Each end of a machine's welded base is closed by a cross beam, which also takes two of the four lifting points. Measure from the middle of its length and from its top face.

- Corner posts, 80 mm square: their inner faces stand at ±580 mm.
- Two lengthwise beams, 80 × 80 mm, butt against its inner side at ±515 mm, with their tops level with its own.
- Two threaded bosses, 40 mm in diameter and 30 high, are let in at ±515 mm on the centreline, flush with the top. They are welded in.
- A 12 mm strip, 70 mm wide, crosses the beam over each boss and is welded to the beam. The M20 lifting eye passes through it into the boss.
- The machine weighs 1100 kg. If the slings are uneven, two of the four points carry everything: 5.4 kN each, upward.
- Needed: 120 a year, for indoor use.

The posts set the length at 1160 mm and the lengthwise beams set the height at 80. What remains is the section, and I take 80 × 80 × 4 square tube in S235, sawn to length. It offers flat faces for every weld.

The lifting points lie only 65 mm from the posts. At 5.4 kN the moment is at most 350 N m, which gives under 20 N/mm² in the beam as a whole, even where the top wall is cut open for a boss. The wall round the boss is worse off: as a 4 mm ring, 40 mm inside and 76 outside, clamped at both edges, it would by itself bend at over 120 N/mm². The strip relieves it. The boss pushes up against the strip, which spans the 76 mm between the side walls: 103 N m on the 50 × 12 mm left beside the eye's hole, or 86 N/mm² against a yield point of 235. With the strip on, a heavier wall would add mass for nothing; without it, nothing may be lifted by a boss.

Two 40 mm holes go through the top wall only, at ±515. Each boss drops in and is welded round its rim, so the pull reaches the wall along the whole edge and the thread can be longer than a 4 mm wall allows. The lower wall stays whole. Until the bosses go in, these holes also vent the tube while its ends are welded, so no separate vent is drilled.

The model, in OpenSCAD:

```openscad
// End beam.

$fn = 96;

BASE_W = 1320;
TUBE = 80;
TUBE_WALL = 4;
TUBE_R = 6;
INNER_X = BASE_W / 2 - TUBE;
EYE_BOSS_D = 40;
RAIL_X = 515;
eps = 0.1;

// Rectangle with corner radius r, centred on the origin.
module rounded_rect(w, h, r) {
    offset(r = r)
        square([w - 2 * r, h - 2 * r], center = true);
}

// Square tube along x, centred on the origin.
module box_tube(length, h = TUBE) {
    rotate([90, 0, 90])
        linear_extrude(height = length, center = true)
            difference() {
                rounded_rect(TUBE, h, TUBE_R);
                rounded_rect(TUBE - 2 * TUBE_WALL, h - 2 * TUBE_WALL, TUBE_R - TUBE_WALL);
            }
}

difference() {
    box_tube(2 * INNER_X);
    for (x = [-RAIL_X, RAIL_X])
        translate([x, 0, 0])
            cylinder(d = EYE_BOSS_D, h = TUBE / 2 + eps);
}
```
